The labware of a pipetting robot hangs in, stands on or rises through one deck. The datum is the front left of its five support posts (M5). The others are at x 380 and 630, and at x 0 and 630 with y 349 mm. Side frames stand at x -55 and 645, the case front at y -24, and a moving head passes at y 421. Three tube racks (body 124.5 mm square, R5 rib behind at +42, flange 130) centre on x 43, 175 and 307, y 122.5. Two tip nests (84 x 120 body) centre on x 421.5 and 519.5, y 124.5, and a 70 x 121 mm bin on x 603, y 118.5. Vessels 32 mm across, 17 by 3 at 37.5 mm, rise through it about x 300, y 275.5. A row of cells, 13 mm wide with 22 mm flanges 1.5 mm thick, hangs along y 396, where a needle presses with 3 N. It is four strips of 148.75 mm about x 290.5, each with a 9 mm round lug at the middle of its front edge, and a block at each end, 28 x 22 mm over a 19.6 x 13 mm body, centred on x -21.3 and 602.3. Drips are normal; 120 a year.

The plate is mostly openings, and its narrow bars must stay flat, so I choose 8 mm aluminium routed from plate and painted. The narrowest bar, between a tip nest and the bin, is 4.8 mm wide.

Each opening follows its labware with a little play: 0.75 mm round the racks, 0.2 mm round the nests. The rack openings repeat the rib, so a rack goes in one way only. The vessels share one 641 x 115 mm window.

The cells hang in a slot 13.4 mm wide inside a recess 1.5 mm deep, which puts their flanges flush with the top. Round notches in the recess locate each strip. That strip of deck spans 630 mm between posts. The needle's 3 N falls half on each side of the slot: the front part, 56 mm wide, bends about 0.05 mm, and the bar behind, 16 mm wide and 644 mm long, up to 0.2 mm. The needle is sprung and follows that.

At 699 mm wide, the deck has 0.5 mm of play at each frame and drops straight in. Countersunk M5 screws leave the top smooth for wiping.

The model, in build123d:

```python
"""Deck. The front left post stands at x -285, y 34; z = 0 is the bench, and the deck's top lies at z 140."""

from dataclasses import dataclass, replace
from functools import cache
from build123d import *

UP = (0, 0, 1)
SIDES = (-1, 1)
CUT = Mode.SUBTRACT
HANGING = (Align.CENTER, Align.CENTER, Align.MAX)
CLEARANCE = {2.5: 2.9, 3: 3.4, 3.5: 3.9, 4: 4.5, 5: 5.5, 6: 6.6, 12: 13}
COUNTERBORE = {2.5: 5, 3: 6, 4: 8, 5: 10, 6: 11}
SUNK = "ISO10642"
TAPPING = "TAPPING"
SUNK_TAPPING = "WOOD"
DOWEL = "ISO2338"
FORMING = (TAPPING, SUNK_TAPPING)
SUNK_HEADS = {SUNK: 2.24, SUNK_TAPPING: 2}  # head diameter over d


def grid(us, vs):
    return [(u, v) for u in us for v in vs]


def row(middle, pitch, count):
    return [middle + pitch * (k - (count - 1) / 2) for k in range(count)]


def both(half):
    return (-half, half)


def facing(point, way):
    """The place at a point whose z axis looks along way."""
    return Plane(point, z_dir=way).location


@dataclass(frozen=True)
class Screws:
    """Like screws: each bears at one of the points, its head looks along way, and it passes grip before its thread.

    Of a dowel, the point is its free end, and grip is what stands out of its seat.
    """
    kind: str
    d: float
    length: float
    grip: float
    way: tuple
    points: list

    @property
    def name(self):
        return f"{self.kind} {'' if self.kind in (*FORMING, DOWEL) else 'M'}{self.d:g}x{self.length:g}"

    def at(self, depth=0):
        return [facing(Vector(p) - Vector(self.way) * depth, self.way) for p in self.points]

    def moved(self, place):
        turn = Location((0, 0, 0), place.orientation)
        return replace(self, way=tuple((turn * Pos(self.way)).position), points=[tuple((place * Pos(p)).position) for p in self.points])


FOOT_YS = (34, 640)
GANTRY_X = 10
BAY = 350
DECK = 140
DECK_T = 8
DECK_YS = (16, 453)
DECK_PLAY = 0.5
BED_YS = (376, 514)
CUVETTE_Y = 430
RACK_XS = row(-110, 132, 3)
RACK_Y = 156.5
RACK_BODY = 124.5
RACK_PLAY = 0.75
RACK_KEY = (42, 5)
TRAY_XS = (136.5, 234.5)
TRAY_Y = 158.5
NEST_BODY = (84, 120)
BIN_AT = (318, 152.5)
BIN = (70, 121, 119)
BANK_AT = (15, 309.5)
BANK_WINDOW = (641, 115)
CELL_PITCH = 8.75
CELLS = 17
STRIP_X = 5.5
STRIP = (CELL_PITCH * CELLS, 13, 31.5)
STRIP_LUG_D = 9
STRIP_FLANGE = (22, 1.5)
END_BLOCK = (28, 22, 5)
STRIP_XS = row(STRIP_X, STRIP[0], 4)
END_BLOCK_XS = [STRIP_X + s * (2 * STRIP[0] + END_BLOCK[0] / 2 + 0.3) for s in SIDES]
DECK_POST_SPOTS = [*grid((-285, 95, 345), FOOT_YS[:1]), *grid((-285, 345), [BED_YS[0] + 7])]
DECK_SCREWS = Screws(SUNK, 5, 16, DECK_T, UP, [(x, y, DECK) for x, y in DECK_POST_SPOTS])


def panel(us, vs, radius=0, mode=Mode.ADD):
    """A rectangle between these limits, in the sketch that is open."""
    with Locations((sum(us) / 2, sum(vs) / 2)):
        size = abs(us[1] - us[0]), abs(vs[1] - vs[0])
        RectangleRounded(*size, radius, mode=mode) if radius else Rectangle(*size, mode=mode)


def holes(places, d, depth, lead_in=0):
    """Holes that go in along -z of each place."""
    with Locations(*places):
        Cylinder(d / 2, depth, align=HANGING, mode=CUT)
        if lead_in:
            Cone(d / 2, d / 2 + lead_in, lead_in, align=HANGING, mode=CUT)


def clearance(*sets, counterbore=0):
    """Clearance holes for these screws, with their countersinks, or counterbores of that depth."""
    for s in sets:
        d = CLEARANCE[s.d]
        holes(s.at(), d, s.grip, (SUNK_HEADS[s.kind] * s.d - d) / 2 if s.kind in SUNK_HEADS else 0)
        if counterbore:
            holes(s.at(-counterbore), COUNTERBORE[s.d], counterbore)


def level(z):
    return Plane.XY.offset(z)


@cache
def rack_plan(size, radius, play=0):
    """A rounded square with the rib that lets a rack in one way round only."""
    x, r = RACK_KEY
    with BuildSketch(mode=Mode.PRIVATE) as plan:
        RectangleRounded(size, size, radius)
        with Locations((x, RACK_BODY / 2)):
            Circle(r)
        fillet([v for v in plan.vertices() if v.Y > 0 and abs(v.X - x) < r + 0.1], 8.5)
        if play:
            offset(amount=play)
    return plan.sketch


with BuildPart() as deck:
    with BuildSketch(level(DECK)):
        panel([GANTRY_X + x for x in both(BAY - DECK_PLAY)], DECK_YS)
        with Locations(*grid(RACK_XS, [RACK_Y])):
            add(rack_plan(RACK_BODY, 5, RACK_PLAY), mode=CUT)
        with Locations(*grid(TRAY_XS, [TRAY_Y])):
            RectangleRounded(NEST_BODY[0] + 0.4, NEST_BODY[1] + 0.4, 4.5, mode=CUT)
        with Locations(BIN_AT):
            RectangleRounded(BIN[0] + 3, BIN[1] + 3, 4.5, mode=CUT)
        with Locations(BANK_AT):
            RectangleRounded(*BANK_WINDOW, 4.5, mode=CUT)
        panel((END_BLOCK_XS[0] - 10, END_BLOCK_XS[1] + 10), row(CUVETTE_Y, STRIP[1] + 0.4, 2), 4.5, CUT)
    extrude(amount=-DECK_T)
    with BuildSketch(level(DECK)):
        panel((END_BLOCK_XS[0] - END_BLOCK[0] / 2 - 2, END_BLOCK_XS[1] + END_BLOCK[0] / 2 + 2), row(CUVETTE_Y, STRIP_FLANGE[0] + 0.6, 2), 4.5)
        with Locations(*grid(STRIP_XS, [CUVETTE_Y - STRIP_FLANGE[0] / 2])):
            Circle(STRIP_LUG_D / 2 + 0.1)
    extrude(amount=-STRIP_FLANGE[1], mode=CUT)
    clearance(DECK_SCREWS)

result = deck.part
```
